- One layer of the stator core of an eight-pole servo motor, 133 Hz at rated speed. The core is 56 mm high and is also the motor's outer wall.
- All positions count from the axis, angles from the middle of one flat. The rotor inside is 52.5 mm across and needs 0.5 mm of air all round.
- Twelve coils, each needle-wound in place round its own tooth: 100 turns of 0.4 mm wire. Film 0.25 mm thick lines the slots.
- Four M5 tie screws on a 95 mm circle, from 29° in quarter turns. Two 4 mm spring pins on a 93 mm circle at 110° and 290° centre and earth the core.
- End castings: 96 mm square, corners cut back to 30.5 mm from both centre lines. A 0.2 mm sealing film brings the core flush with them.
- 2.24 million sheets a year.

At over two million a year this is a stamping. Steel M400-50A, 0.5 mm thick, needs 112 layers for the height and keeps eddy losses low at 133 Hz.

The bore is 53.5 mm. Teeth are 7.5 mm wide with parallel sides, so the slots widen outward from 7.4 to 13 mm. That makes about 105 mm² for 25 mm² of copper, which leaves room for insulation and for the needle. The mouth is 2.6 mm, or 2.1 mm between the films.

Each tooth's flux parts to both sides, so the ring behind the slots needs about half a tooth, 3.75 mm. At its narrowest, beside a pin's hole, it has 5.5 mm. The tie holes lie behind teeth, away from the slots' floors.

The outline follows the castings, 0.2 mm smaller. The pin holes are 4 mm, so that the spring pins press on every bare edge.

The model, in FreeCAD:

```python
"""Stator sheet."""

import math
import FreeCAD as App
import Part
from FreeCAD import Vector

SHEET_T = 0.5
SIDE = 96
AXIS_H = SIDE / 2
FLUTE_FLOOR = 30.5
FLUTE_R = 7
EDGE_R = 2.5
SCREW_PCD = 95
TIE_ANGLE = 29
DOWEL_D = 4
DOWEL_PCD, DOWEL_ANGLE = 93, 110
CLEAR = {2.5: 2.9, 3: 3.4, 4: 4.5, 5: 5.5}  # clearance holes
TEETH = 12
STATOR_BORE = 53.5
TOOTH_W, TOOTH_TIP = 7.5, 28.3
SLOT_FLOOR, SLOT_MOUTH, SLOT_R, TIP_R = 38.8, 2.6, 0.8, 0.3
RESIN_T = 0.2  # the film of resin and paint on the stack, which seals and fills it


def polar(radius, angle):
    return (radius * math.cos(math.radians(angle)), radius * math.sin(math.radians(angle)))


def circle_of(pcd, count, start=0):
    return [polar(pcd / 2, start + 360 * k / count) for k in range(count)]


def turned(points, angle):
    c, s = polar(1, angle)
    return [(x * c - y * s, x * s + y * c, *rest) for x, y, *rest in points]


TIES = circle_of(SCREW_PCD, 4, TIE_ANGLE)
DOWELS = circle_of(DOWEL_PCD, 2, DOWEL_ANGLE)


def outline(points):
    """A polygon; a third number rounds that corner."""
    corners = [Vector(p[0], p[1], 0) for p in points]
    count = len(points)
    ends, arcs = [], []
    for k, point in enumerate(points):
        corner = corners[k]
        if len(point) < 3:
            ends.append((corner, corner))
            arcs.append(None)
            continue
        radius = point[2]
        back = (corners[k - 1] - corner).normalize()
        ahead = (corners[(k + 1) % count] - corner).normalize()
        half = back.getAngle(ahead) / 2
        reach = radius / math.tan(half)
        first, last = corner + back * reach, corner + ahead * reach
        middle = corner + (back + ahead).normalize() * (radius / math.sin(half) - radius)
        ends.append((first, last))
        arcs.append(Part.Arc(first, middle, last).toShape())
    edges = []
    for k in range(count):
        if arcs[k]:
            edges.append(arcs[k])
        edges.append(Part.LineSegment(ends[k][1], ends[(k + 1) % count][0]).toShape())
    return Part.Face(Part.Wire(edges))


def fluted(half=AXIS_H, inset=0):
    """Corners of the body's section."""
    half, floor = half - inset, FLUTE_FLOOR - inset
    corner = [(half, floor, EDGE_R - inset), (floor, floor, FLUTE_R + inset), (floor, half, EDGE_R - inset)]
    return [p for k in range(4) for p in turned(corner, 90 * k)]


def slot_corners(inset=0):
    """One side of a slot that lies along x: the end of the tooth's tip, its root, and the corner at the yoke."""
    half = 180 / TEETH
    c, s = polar(1, half)
    tip, flank = TOOTH_TIP + inset, TOOTH_W / 2 + inset
    lip = (tip * s - SLOT_MOUTH / 2 + inset) / c
    return turned([(tip, -lip, TIP_R + inset), (tip, -flank, SLOT_R - inset), ((SLOT_FLOOR - inset - flank * s) / c, -flank, SLOT_R - inset)], half)


def both_sides(points):
    return points + [(x, -y, *rest) for x, y, *rest in points[::-1]]


def slot(start=STATOR_BORE / 2 - 1.5, inset=0):
    return both_sides([(start, SLOT_MOUTH / 2 - inset), *slot_corners(inset)])


SLOT_ANGLES = [(k + 0.5) * 360 / TEETH for k in range(TEETH)]

up = Vector(0, 0, SHEET_T)
axis = Vector(0, 0, 1)

sheet = outline(fluted(inset=RESIN_T)).extrude(up)
# the bore's seam lies in a slot mouth, so each tooth keeps a whole face
bore = Part.makeCylinder(STATOR_BORE / 2, SHEET_T).rotated(Vector(0, 0, 0), axis, SLOT_ANGLES[0])
one_slot = outline(slot()).extrude(up)
slots = [one_slot.rotated(Vector(0, 0, 0), axis, angle) for angle in SLOT_ANGLES]
holes = [Part.makeCylinder(CLEAR[5] / 2, SHEET_T, Vector(x, y, 0)) for x, y in TIES]
holes += [Part.makeCylinder(DOWEL_D / 2, SHEET_T, Vector(x, y, 0)) for x, y in DOWELS]

result = sheet.cut([bore] + slots + holes)
Part.show(result)
```
